This cap closes the rod end of a small air cylinder and guides the rod. Distances run outward from the joint with the barrel.

- Barrel: 40 mm square, 7 mm corners, 20 x 1.5 mm port strip, three switch slots; the outline continues flush. Its rim, 27.44 mm outside and 25.8 mm inside, enters 1.5 mm and presses a 25.5 x 1 mm O-ring by a quarter.
- Four M8 screws on a 26 mm square, 15 mm long under heads 12.5 mm wide and 6.8 mm high. At least 9 mm enters the barrel; heads stay below the outer face.
- Rod 9.96 mm; bush 12 x 10 x 6 mm; rod seal 14.6 mm across its heel and 15.6 mm across its free lips, 2.5 mm long, with a 12.2 mm wiper 1 mm long.
- Bumper 21.8 mm across, 2.2 mm long, with a 22.5 x 0.7 mm bead, standing 0.4 mm into the barrel.
- M5 air fitting on the strip, feeding inside the bumper's 18 mm bore.
- 10 bar; 15 bar proof.
- 20,000 yearly.

I saw the cap from solid 6061-T6 extrusion with the barrel's outline, then turn, mill and anodise it. The channel that centres it and the bush seat are bored in one clamping, so the rod lines up with the bore.

Along the axis, 1.8 mm of bumper seat, 6 mm of bush, a 0.8 mm web, a 2.7 mm seal groove and a 1.2 mm lip add up to 12.5 mm. The channel is 2.25 mm deep: 1.5 mm for the rim and 0.75 mm for the O-ring. Corner pockets 7 mm deep sink the heads by 0.2 mm and leave 5.5 mm under them, so 9.5 mm of screw enters the barrel.

The port lies 4.5 mm from the joint. A 5 mm hole carried inward would cut the channel, so it narrows to 2.5 mm and meets a 2 mm drilling that passes the bush with 0.9 mm of wall. The weak spot is 0.5 mm between channel and screw holes.

The model, in CadQuery:

```python
"""Front cap."""

from math import tan, radians
import cadquery as cq

SIDE, CORNER_R, EDGE_R = 40, 7, 0.4
STRIP_W, STRIP_H = 20, 1.5
SLOT_MOUTH, SLOT_DEPTH = 5.3, 5
SLOT_W, SLOT_LIP = 7, 1.3  # T-slot for standard magnetic switches
SLOT_ANGLES = (0, 180, 270)
BOLT_SQUARE = 26  # ISO 21287 mounting pattern for a 25 mm bore
RIM_D = 27.5
RIM_L = 1.5
CAP_L, BREAK = 12.5, 0.2
POCKET_D, POCKET_DEPTH, POCKET_EDGE = 13.5, 7, 10.7
SCREW_HOLE = 8.2  # close, so that the slots of cap and barrel line up
PORT_D, PORT_PITCH, PORT_FROM_END = 5, 0.8, 8  # M5 port for push-in fittings
PORT_THREAD_L, PORT_DRILL_L, FEED_L = 5, 6.5, 14.2
FEED_D, AIR_D, AIR_R = 2.5, 2, 7.9  # air drillings
CHANNEL_W, RING_GAP = 1.6, 0.75  # channel for the barrel's rim, and what is left under it for the O-ring
FACE_Z = 0.4  # the face inside the channel, which stops the piston if a bumper is overloaded
SEAT_D, SEAT_Z, CATCH_D, CATCH_W = 21.8, 1.8, 22.5, 0.8  # bumper seat and its undercut
BUSH_D = 12
BUSH_L = 6
ROD_HOLE = 10.4
GLAND_D, GLAND_W, LIP_D, LIP_L = 15, 2.7, 12.6, 1.2  # rod seal groove
TOP = SIDE / 2 + STRIP_H
PORT_Z = CAP_L - PORT_FROM_END
GLAND_Z = CAP_L - LIP_L - GLAND_W
CHANNEL_BORE, CHANNEL_Z = RIM_D - 2 * CHANNEL_W, RIM_L + RING_GAP
BUSH_Z = SEAT_Z + BUSH_L


def extrusion(length):
    """The extruded outline that barrel and caps share."""
    body = cq.Workplane().rect(SIDE, SIDE).extrude(length).edges("|Z").fillet(CORNER_R)
    body = body.union(cq.Workplane().center(0, SIDE / 2).rect(STRIP_W, 2 * STRIP_H).extrude(length))
    mouth = cq.Workplane().box(SLOT_DEPTH, SLOT_MOUTH, length, centered=(False, True, False))
    groove = cq.Workplane().box(SLOT_DEPTH - SLOT_LIP, SLOT_W, length, centered=(False, True, False))
    slot = mouth.union(groove).translate((SIDE / 2 - SLOT_DEPTH, 0, 0))
    for angle in SLOT_ANGLES:
        body = body.cut(slot.rotate((0, 0, 0), (0, 0, 1), angle))
    return (
        body.edges("|Z")
        .filter(lambda e: min(abs(e.Center().x), abs(e.Center().y)) < STRIP_W / 2 + 0.01)
        .fillet(EDGE_R)
    )


def turned(*points):
    """A closed (radius, z) outline, revolved about z."""
    return cq.Workplane("XZ").polyline(points).close().revolve(360, (0, 0), (0, 1))


def drilling(d, depth):
    """A drilled hole with its 140 degree point, from z = 0 down."""
    return turned((0, 0), (d / 2, 0), (d / 2, -depth), (0, -depth - d / 2 * tan(radians(20))))


# O-ring channel, bumper seat, bush seat and rod seal groove
bore = turned(
    (0, 0),
    (RIM_D / 2 + BREAK, 0),
    (RIM_D / 2, BREAK),
    (RIM_D / 2, CHANNEL_Z),
    (CHANNEL_BORE / 2, CHANNEL_Z),
    (CHANNEL_BORE / 2, FACE_Z),
    (SEAT_D / 2, FACE_Z),
    (SEAT_D / 2, SEAT_Z - CATCH_W),
    (CATCH_D / 2, SEAT_Z - CATCH_W),
    (CATCH_D / 2, SEAT_Z),
    (BUSH_D / 2 + BREAK, SEAT_Z),
    (BUSH_D / 2, SEAT_Z + BREAK),
    (BUSH_D / 2, BUSH_Z),
    (ROD_HOLE / 2, BUSH_Z),
    (ROD_HOLE / 2, GLAND_Z),
    (GLAND_D / 2, GLAND_Z),
    (GLAND_D / 2, GLAND_Z + GLAND_W),
    (LIP_D / 2, GLAND_Z + GLAND_W),
    (LIP_D / 2, CAP_L - BREAK),
    (LIP_D / 2 + BREAK, CAP_L),
    (0, CAP_L),
)

port = (
    turned(
        (0, 0),
        (PORT_D / 2 + BREAK, 0),
        (PORT_D / 2, -BREAK),
        (PORT_D / 2, -PORT_THREAD_L),
        (0, -PORT_THREAD_L),
    )
    .union(drilling(PORT_D - PORT_PITCH, PORT_DRILL_L))
    .union(drilling(FEED_D, FEED_L))
    .rotate((0, 0, 0), (0, 0, 1), -90)
    .rotate((0, 0, 0), (1, 0, 0), -90)
    .translate((0, TOP, PORT_Z))
)

# the air passes beside the bush into the bore
air = drilling(AIR_D, PORT_Z).rotate((0, 0, 0), (1, 0, 0), 180).translate((0, AIR_R, 0))

result = (
    extrusion(CAP_L)
    .faces(">Z")
    .workplane(origin=(0, 0, CAP_L))
    .rarray(BOLT_SQUARE, BOLT_SQUARE, 2, 2)
    .circle(POCKET_D / 2)
    .cutBlind(-POCKET_DEPTH)
    .rarray(SIDE, SIDE, 2, 2)
    .rect(SIDE - 2 * POCKET_EDGE, SIDE - 2 * POCKET_EDGE)
    .cutBlind(-POCKET_DEPTH)
    .rarray(BOLT_SQUARE, BOLT_SQUARE, 2, 2)
    .hole(SCREW_HOLE)
    .cut(bore)
    .cut(port)
    .cut(air)
)
```
